Job: the slow intermediate shaft of a sealed servo's gear train, which drives the output gear. Stations are in mm along its axis, from the case's front face.

- Output gear: 32 teeth, module 0.8, 20°, shift −0.3, from 13.4 to 24.9, on an axis 18 mm away. The ratio is 32:13.
- Driving wheel: sits on this shaft from 25.2 to 29.2. Its hole can be broached to any toothed form up to 12 mm across.
- Plain bushes: 5 mm bore, at 8 to 13 and 29.5 to 34.5. They stand a short stall, but not end load from tight shoulders.

At worst the shaft carries 7.5 N m and puts 1.07 kN on the rear bush. It turns at up to 137 rpm, in grease, and reverses often. We build 500 servos a year with one each.

With 13 teeth the flanks are loaded hard, so pinion and shaft are one piece of 420 stainless: turned, hobbed, hardened and ground on the journals. A shift of +0.3 keeps so few teeth from being undercut.

The teeth are 12.48 mm across the tips and run from 13.3 to 25.2. The same teeth continue under the wheel, turned down to 11.4 mm. One hobbing pass thus makes the gear and its key, and the step stops the wheel.

The journals are 4.97 mm. The weakest section is the 4.77 mm grinding groove beside the rear bush: 1,070 N × 2.65 mm / (π × 4.77³ / 32) = 266 MPa of bending, well within hardened 420.

Collars of 6.6 mm stand 0.1 mm clear of each bush, so the shaft has 0.2 mm of end play and is never pinched.

The model, in CadQuery:

```python
"""Third pinion. Z runs rearward from the shaft's front end, at station 8.2; sizes named _Y are stations."""

import math
import cadquery as cq

FRONT_L = 9
BODY_Y = FRONT_L
FRONT_SPIGOT = 4
DECK_Y = BODY_Y + FRONT_SPIGOT


class Gear:
    """Spur teeth of 20 degrees; backlash is taken off each tooth."""

    def __init__(self, module, teeth, shift, backlash=0.03):
        self.module = module
        self.teeth = teeth
        self.shift = shift
        self.backlash = backlash

    @property
    def pitch_r(self):
        return self.module * self.teeth / 2

    @property
    def tip_r(self):
        return self.pitch_r + self.module * (1 + self.shift)

    @property
    def root_r(self):
        return self.tip_r - 2.25 * self.module

    @property
    def base_r(self):
        return self.pitch_r * math.cos(PRESSURE)

    def half_tooth(self, r):
        """Half the angle that a tooth spans at radius r."""
        thick = self.module * (math.pi / 2 + 2 * self.shift * math.tan(PRESSURE)) - self.backlash
        roll = math.acos(min(1, self.base_r / r))
        return math.degrees(thick / (2 * self.pitch_r) + math.tan(PRESSURE) - PRESSURE - math.tan(roll) + roll)


class Step:
    """A length of a shaft, up to station end."""

    def __init__(self, d, end, ground=False):
        self.d = d
        self.end = end
        self.ground = ground


PRESSURE = math.radians(20)
PINION_3 = Gear(0.8, 13, 0.3)
STUB_D = 11.4
RUN = 0.03
GEAR_GAP = 0.3
OUTPUT_GEAR_Y, OUTPUT_GEAR_W = 13.4, 11.5
WHEEL_3_Y = OUTPUT_GEAR_Y + OUTPUT_GEAR_W + GEAR_GAP
WHEEL_3_HUB = 4
BOSS_Y = WHEEL_3_Y + WHEEL_3_HUB + GEAR_GAP
END_PLAY = 0.1  # between each collar and its bush
SMALL_LEAD = 0.2
BUSH_BORE = 5
BUSH_L = 5
UNDERCUT_W, UNDERCUT = 0.6, 0.1
GEAR_3_COLLAR = 6.6
COLLAR_L = 0.2
PINION_3_Y = DECK_Y - BUSH_L + COLLAR_L
PINION_3_STEPS = (
    Step(BUSH_BORE - RUN, DECK_Y + END_PLAY, True), Step(GEAR_3_COLLAR, DECK_Y + GEAR_GAP), Step(2 * PINION_3.tip_r, WHEEL_3_Y),
    Step(STUB_D, BOSS_Y - GEAR_GAP), Step(GEAR_3_COLLAR, BOSS_Y - END_PLAY), Step(BUSH_BORE - RUN, BOSS_Y + BUSH_L - COLLAR_L, True))


def polar(r, angle):
    return r * math.cos(math.radians(angle)), r * math.sin(math.radians(angle))


def gear_outline(gear):
    """Involute teeth, the first on +X; they stand a little past the blank, which gives their tips."""
    start, end = gear.base_r, gear.tip_r + 0.05 * gear.module
    radii = [start + (end - start) * share for share in (0, 0.12, 0.35, 0.65, 1)]
    step, foot = 360 / gear.teeth, gear.half_tooth(start)
    outline = cq.Workplane("XY").moveTo(*polar(start, -foot))
    for k in range(gear.teeth):
        rising = [polar(r, k * step - gear.half_tooth(r)) for r in radii]
        falling = [polar(r, k * step + gear.half_tooth(r)) for r in reversed(radii)]
        outline = (
            outline.spline(rising[1:], includeCurrent=True)
            .lineTo(*falling[0])
            .spline(falling[1:], includeCurrent=True)
            .lineTo(*polar(gear.root_r, k * step + foot))
            .lineTo(*polar(gear.root_r, (k + 1) * step - foot))
            .lineTo(*polar(start, (k + 1) * step - foot))
        )
    return outline.close()


def stepped(start, steps):
    """A shaft's outside as (radius, z), with its ends chamfered."""
    profile, z = [], 0
    for step in steps:
        profile += [(step.d / 2, z), (step.d / 2, step.end - start)]
        z = step.end - start
    first, last = profile[0][0], profile[-1][0]
    return [(first - SMALL_LEAD, 0), (first, SMALL_LEAD), *profile[1:-1], (last, z - SMALL_LEAD), (last - SMALL_LEAD, z)]


def undercuts(start, steps):
    """(diameter, z of the front flank) of the groove in which the grinding wheel runs out at each shoulder."""
    grooves = []
    for front, rear in zip(steps, steps[1:]):
        small = min(front, rear, key=lambda step: step.d)
        if small.ground:
            grooves.append((small.d - 2 * UNDERCUT, front.end - start - UNDERCUT_W * (small is front)))
    return grooves


def make_toothed_shaft(gear, profile, grooves):
    length = profile[-1][1]
    shaft = (
        cq.Workplane("XZ")
        .polyline([(0, 0), *profile, (0, length)])
        .close()
        .revolve(360, (0, 0), (0, 1))
        .intersect(gear_outline(gear).extrude(length))
    )
    for d, z in grooves:
        shaft = shaft.cut(cq.Workplane("XY", origin=(0, 0, z)).circle(d).circle(d / 2).extrude(UNDERCUT_W))
    return shaft


gear = PINION_3
start = PINION_3_Y
steps = PINION_3_STEPS

result = make_toothed_shaft(gear, stepped(start, steps), undercuts(start, steps))
```
